This is the outer body of a twin-tube damper on a quad bike. It holds the oil and ties the lower mounting to everything above. Heights are from its lower edge.

- A cap with a 29.0 mm skirt enters the foot by 6 mm and is seam welded there.
- Two lugs are welded outside, their upper ends at 53.5 mm; a collar of 32.6 mm bore turns and slides on the outside.
- A guide head of 29.25 mm lies at 109.7 to 116.7 mm. Its O-ring, 1.5 mm cord in a groove of 27 mm root, needs 20 % squeeze.
- A washer, 29.2 × 2 mm with a 1.5 mm edge radius, has its top at 118.7 mm. The tube must retain it for life, yet let a 23 mm rubber nose reach it.
- Loads: 2,500 N outward on the washer, 2,230 N down on the lugs, 10 bar inside.
- Mud, spray and stones. 200,000 a year.

The tube has to weld, seal and then close over a washer, so I choose ductile mild steel: 32 × 1.5 mm tube, sawn to suit a finished length of 120 mm. That leaves the collar 0.3 mm a side before plating.

From 108 mm up to the washer's top it is bored to 29.4 mm, which gives the O-ring a 1.2 mm gap and its 20 % squeeze. The remaining 1.3 mm wall is rolled over the washer's round edge. At an inner radius of 1.5 mm the outer fibre stretches 1.3 / 4.3 = 30 %; a sharper bend would stretch it more. The opening is 24 mm, so the nose passes.

Under 10 bar the bored wall sees 1 × 29.4 / (2 × 1.3) = 11 MPa. The outward pull shears the rim at 2,500 / (π × 29.4 × 1.3) = 21 MPa, but it works harder at unrolling it. The washer's flat ends 2.25 mm inside the middle of the wall, so the bend sees up to 2,500 × 2.25 × 6 / (π × 30.7 × 1.3²) = 207 MPa, and 20 MPa of plain tension on top. At 227 MPa the rim stays just under mild steel's yield of 235 MPa, before counting what rolling hardens. That covers a single pull; for life, rolled bodies must still be cycled at 2,500 N before release.

A 0.5 mm chamfer leads the cap in. The welding roller leaves a rippled band 4 mm wide near the foot. Chrome protects the outside up to 117 mm. Above that it would crack as the rim is rolled, so this end is masked in plating and painted after closing.

CAD program (CadQuery, mm):

```python
"""Outer tube."""

import cadquery as cq

EDGE = 0.5  # usual chamfer
TUBE_D, TUBE_WALL, TUBE_X, TUBE_END_X = 32, 1.5, 21, 141
TUBE_BORE, TUBE_L = TUBE_D - 2 * TUBE_WALL, TUBE_END_X - TUBE_X
MOUTH_D, MOUTH_L, MOUTH_STEP = 29.4, 12, 0.4  # the top is bored to size for the guide and its O-ring
RIM_BORE, RIM_R, RIM_T = 24, 1.5, (TUBE_D - MOUTH_D) / 2  # the rim, rolled over the closing washer's round edge
SEAM_FROM, SEAM_W, RIPPLES, RIPPLE_R = 0.5, 4, 56, 2  # track of the seam welding roller
RIPPLE_DEPTH, RIPPLE_H = 0.08, 0.16  # each of its pulses sinks a dent and raises a ridge


def smooth_tube():
    """The outer tube without the ripples of its seam weld."""
    r, bore, mouth, under, step = TUBE_D / 2, TUBE_BORE / 2, MOUTH_D / 2, TUBE_L - RIM_T, TUBE_L - MOUTH_L
    return (
        cq.Workplane("XZ")
        .moveTo(bore + EDGE, 0)
        .lineTo(r, 0)
        .lineTo(r, TUBE_L - RIM_R - RIM_T)
        .tangentArcPoint((r - RIM_R - RIM_T, TUBE_L), relative=False)
        .lineTo(RIM_BORE / 2, TUBE_L)
        .lineTo(RIM_BORE / 2, under)
        .lineTo(mouth - RIM_R, under)
        .tangentArcPoint((mouth, under - RIM_R), relative=False)
        .lineTo(mouth, step)
        .lineTo(bore, step - MOUTH_STEP)
        .lineTo(bore, EDGE)  # leads the base cap in
        .close()
        .revolve(360, (0, 0, 0), (0, 1, 0))
    )


seam = cq.Workplane("XY", origin=(0, 0, SEAM_FROM))
tube = smooth_tube().union(seam.circle(TUBE_D / 2 + RIPPLE_H).circle(TUBE_D / 2).extrude(SEAM_W))

# neighbouring dents overlap, so every other one is cut at a time
for start in (0, 360 / RIPPLES):
    dents = (
        seam.polarArray(TUBE_D / 2 + RIPPLE_R - RIPPLE_DEPTH, start, 360, RIPPLES // 2)
        .circle(RIPPLE_R)
        .extrude(SEAM_W)
    )
    tube = tube.cut(dents)

result = tube
```
